The upper housing of a transport vehicle has removable sheet-metal ends. At each of its four cut corners the sheet's lower edge needs something to stand on, while still letting the end slide off lengthwise.

- Below is a 20 mm steel plate of the welded frame. The sheet's edge is 57 mm above that plate.
- The sheet is 2 mm thick and crosses the spot at 45 degrees to the vehicle's length.
- The spot is 360 mm from the vehicle's middle line and 865 mm from its middle.
- Behind the sheet, a box beam of the frame stands on the same plate. Its end is cut parallel to the sheet, 16 mm from it.
- Outside the sheet, 1.5 mm from it, the ledge of a hood lies with its underside level with the sheet's edge. The hood lifts off upward.
- The welded frame may put the sheet several millimetres to either side.
- A fitter may lean on the corner with 1 kN.
- 240 a year, indoors.

Only a level edge under the sheet is needed; anything that hooked or gripped it would stop the end from sliding off. So the rest is a plain rectangle, 40 mm wide and 57 mm high, laser-cut from 8 mm S355 and welded upright onto the frame plate.

The sheet crosses the 8 mm edge at 45 degrees, near the middle of the 40 mm width. About 15 mm remain to each side, which covers the scatter of a welded frame without any adjustment. Strength does not decide the size: the sheet touches only about 2 x 11 mm of the edge, and 1 kN on that is 44 MPa, far below the 355 MPa at which the rest yields. The thickness gives the sheet a broad edge to land on and leaves room for a fillet weld on both faces. One corner of the rest stands only 0.7 mm from the beam's end, so the weld on the inner face stops 5 mm short of it. Where the beam runs long, the rest is set a millimetre or two further out.

The model, in build123d:

```python
"""Tier rest. Stands on the frame plate, under a cut corner of the upper housing.
The origin is its middle: x runs across the vehicle, y is up, z is its thickness."""

from build123d import *

SKIN = 3
LEDGE_Z = 280
REST = 40
BAY_Z = 200
BAY_T = 20
WEB_T = 8
BAY_TOP = BAY_Z + BAY_T
WALL_TOP = LEDGE_Z - SKIN


def grid(dx, dy, at=(0, 0)):
    """The corners of a rectangle."""
    return [(at[0] + i * dx / 2, at[1] + j * dy / 2) for j in (-1, 1) for i in (-1, 1)]


def shape(points, radii=0.0):
    """A sketch through the points; radii: one for all corners, or one each."""
    radii = list(radii) if isinstance(radii, (list, tuple)) else [radii] * len(points)
    if sum(a[0] * b[1] - b[0] * a[1] for a, b in zip(points, points[1:] + points[:1])) < 0:
        points, radii = points[::-1], radii[::-1]
    with BuildSketch() as sketch:
        Polygon(*points, align=None)
        for point, radius in zip(points, radii):
            if radius:
                fillet(sketch.vertices().sort_by_distance((*point, 0))[0], radius)
    return sketch.sketch


def oblong(w, h, r=0.0, at=(0, 0)):
    a, b, d, c = grid(w, h, at)
    return shape([a, b, c, d], r)


def raised(sketch, z0, z1, on=Location(), mode=Mode.ADD):
    """Extrudes a sketch from z0 to z1 above a plane."""
    place = on * Pos(0, 0, z0)
    extrude(place * sketch, amount=z1 - z0, dir=Plane(place).z_dir, mode=mode)


with BuildPart() as p:
    raised(oblong(REST, WALL_TOP - BAY_TOP), -WEB_T / 2, WEB_T / 2)

result = p.part
```
